- One side of a friction hinge that sets a welding torch's lead angle, 10° each way.
- Datum: the hinge axis, an M6 through screw. Its washer is 11 mm across.
- The part lies on one face of a fixed lug, 10.4 mm high, and is squeezed against it by the screw's head. The jaw's own cheek, into which the screw is threaded, presses on the lug's far face.
- The jaw turns about the same axis. Its flat back is 24 mm wide and lies 6.5 mm in front of the axis.
- The fixed base's face lies 5.97 mm behind the axis and must not be touched anywhere in the 10° swing.
- The part must turn with the jaw, also while the screw is tightened.
- The torch puts up to 1 N·m on the hinge.
- Spatter and heat from the arc. 500 a year.

The screw swings with the jaw. If this cheek stood still, each swing would turn the screw's head on it and could work the screw loose; if it followed the head, tightening would swing it into the base. So it takes its direction from the jaw: one straight edge, 20 mm long, lies 0.05 mm from the jaw's flat back and can turn only about 0.3° before it meets it.

Toward the base it has to be slim. It narrows to 10 mm and ends 5 mm behind the axis. Turned by 10°, even the unrounded corner would reach 5 cos 10° + 5 sin 10° = 5.8 mm, short of the base's face at 5.97 mm; the corners are rounded by 2 mm besides.

With 2 kN in the screw, friction of 0.15 and two faces at about 4 mm radius, the hinge holds 2.4 N·m against 1. Tightening the screw that far takes about 2.5 N·m, half in the thread and half under the head, and all of it reaches the jaw and this cheek. So the torch must be held while the screw is tightened, or the angle can shift.

It is a flat outline with a 6.1 mm hole, laser-cut from 3.04 mm plate. Stainless 304 stays smooth near the arc without a coating that would rub off.

CAD program (FreeCAD, mm):

```python
"""Loose cheek."""

import FreeCAD as App
import Part
from FreeCAD import Vector

PLAY = 0.05  # running fits, off the shaft
PLATE = 3.04
JAW_T = 24
LEAD_X = -20.5
CHEEK_HALF = 6
CHEEK_END = 5
JAW_BACK = -14
FRICTION_HOLE = 6.1


def make_loose_cheek():
    """One screw squeezes the base's lug between this and the jaw's own cheek. Its straight edge lies on the jaw's back, so it turns with it"""
    edge = JAW_BACK - LEAD_X - PLAY
    corners = [
        Vector(edge, -JAW_T / 2 + 2, 0),
        Vector(edge, JAW_T / 2 - 2, 0),
        Vector(-CHEEK_END, CHEEK_HALF - 1, 0),
        Vector(-CHEEK_END, 1 - CHEEK_HALF, 0),
    ]
    cheek = Part.Face(Part.makePolygon(corners + corners[:1])).extrude(Vector(0, 0, PLATE))
    end_edges = [
        e for e in cheek.Edges
        if abs(e.CenterOfMass.x + CHEEK_END) < 1e-6 and abs(e.CenterOfMass.z - PLATE / 2) < 1e-6
    ]
    cheek = cheek.makeFillet(2, end_edges)
    return cheek.cut(Part.makeCylinder(FRICTION_HOLE / 2, PLATE))


result = make_loose_cheek()
Part.show(result)
```
